A small cleaning robot pulls itself along on two of these, and finds its way out of corners because they slip before its motor stalls. Each goes on a plastic rim 24.4 mm across and 7 mm wide, which has a rib round its middle, 0.5 mm high, 1.6 mm wide at its foot and 1 mm at its crest, and should roll at a diameter of 30 mm. It carries 1.45 N and has to pull with 0.25 N on smooth, damp tiles, but must let go below 2.4 N on any floor. A slot 8.4 mm wide surrounds it. The line needs 400,000 a year, put on without glue.

Grip is wanted between two limits. At a friction of 0.4 the tyre pulls with 0.4 x 1.45 = 0.58 N, twice what is needed. Even at a friction of 1 it slips at 1.45 N, well under 2.4 N. A fairly hard TPE of about 80 Shore A suits that, and it moulds as fast as the other plastics.

The bore is 23.8 mm, so it is stretched by 2.5 % over the rim and holds by itself. A groove in the bore takes the rim's rib and stops the tyre from walking off sideways. It is shallow enough to strip off the mould's core. The stretch also pushes the tread out, since TPE keeps its volume. Moulded at 30 mm, the tread would measure about 30.5 mm on the rim, which is 0.5 mm too much. So it is moulded at 29.5 mm, and on the rim it comes to the square root of 29.5² - 23.8² + 24.4², which is 30.0 mm.

Twenty-four grooves across the tread, 0.5 mm deep, give water and dust somewhere to go. The width is 7 mm, like the rim, which leaves 0.7 mm on each side in the slot. The edges are bevelled.

CAD program (CadQuery, mm):

```python
"""Tyre."""

import cadquery as cq

WHEEL_R = 15
TYRE_T = 2.8
TYRE_W = 7

RIM_R, RIM_RIB, RIM_RIB_W = WHEEL_R - TYRE_T, 0.5, 1.6
TYRE_STRETCH = 0.3  # it is moulded so much smaller than the rim
TREAD_R = WHEEL_R - 0.25  # as moulded; the stretch brings it out to WHEEL_R


def make_tyre():
    half, seat = TYRE_W / 2, RIM_R - TYRE_STRETCH
    side = [
        (TREAD_R, half - 1),
        (TREAD_R - 0.7, half),
        (seat, half),
        (seat, RIM_RIB_W / 2 + 0.1),
        (seat + RIM_RIB, RIM_RIB_W / 2 - 0.1),
    ]
    tyre = (
        cq.Workplane("XZ")
        .polyline(side + [(r, -z) for r, z in reversed(side)])
        .close()
        .revolve(360, (0, 0), (0, 1))
    )
    tread = (
        cq.Workplane("XY")
        .polarArray(TREAD_R + 0.1, 7.5, 360, 24)
        .circle(0.6)
        .extrude(TYRE_W / 2, both=True)
    )
    return tyre.cut(tread)


result = make_tyre()
```
